We need a washer between the nut and the ear of an exhaust clamp, 300,000 a year.

Positions are from the bolt's axis and the face on the ear. The bolt is M8. The ear is an open dish: its rim is 14 mm wide outside and 11 mm inside, and it bears along a ridge 3 mm toward the band while the ear leans by 10° or more. The nut's round end is 11.5 mm across. The band's crest, rounded to 3 mm radius, lies 8.9 mm from the axis at the ear when open and about 7 mm when tight.

The nut presses with up to 7.3 kN, and its friction tries to drag the washer round with about 7.5 N m. The washer must not follow, and must stay flat on the nut. It lives in road salt beside a hot exhaust.

The nut's end is 11.5 mm across and the ear's dish is 11 mm wide, so alone the nut would catch only 0.25 mm of each rim. The washer spans the dish. I make it 14 mm wide, like the rim, and 3 mm thick, from C45 hardened and tempered; a torque test has to confirm the thickness.

Against the nut's drag it has a fork toward the band, astride the crest. The fork's corners are 11 mm from the axis and the crest is nearer, so they stop on it after a small turn.

The hole is 8.4 mm, for the bolt and both coats. Between hole and fork 2.3 mm of metal remains, less than the strip's thickness. The hole is therefore pierced small and opened with a drill after blanking. The outer edges on the nut's side are rounded by 0.4 mm. Tumbling takes off the burrs, and zinc flake protects against salt.

The part in CadQuery (millimetres):

```python
"""Saddle washer."""

import math

import cadquery as cq

WASHER_T = 3
WASHER_HOLE, WASHER_EDGE = 8.4, 0.4
FORK_R, FORK_L, FORK_CORNER = 7, 9, 1
FORK_ROOT, FORK_NOTCH_R = 6.5, 4


def fork():
    """The washer's outline: it stands astride the band's crest, which stops it after a small turn."""
    notch_x = math.sqrt(FORK_NOTCH_R**2 - (FORK_ROOT + FORK_NOTCH_R - FORK_L) ** 2)
    return (
        cq.Workplane("XY")
        .moveTo(-FORK_R, 0)
        .threePointArc((0, -FORK_R), (FORK_R, 0))
        .lineTo(FORK_R, FORK_L - FORK_CORNER)
        .tangentArcPoint((-FORK_CORNER, FORK_CORNER))
        .lineTo(notch_x, FORK_L)
        .threePointArc((0, FORK_ROOT), (-notch_x, FORK_L))
        .lineTo(-FORK_R + FORK_CORNER, FORK_L)
        .tangentArcPoint((-FORK_CORNER, -FORK_CORNER))
        .close()
    )


washer = (
    fork()
    .extrude(WASHER_T)
    .faces(">Z")
    .edges()
    .fillet(WASHER_EDGE)  # the die's roll
    .faces(">Z")
    .workplane(origin=(0, 0, 0))
    .hole(WASHER_HOLE)
)

result = washer
```
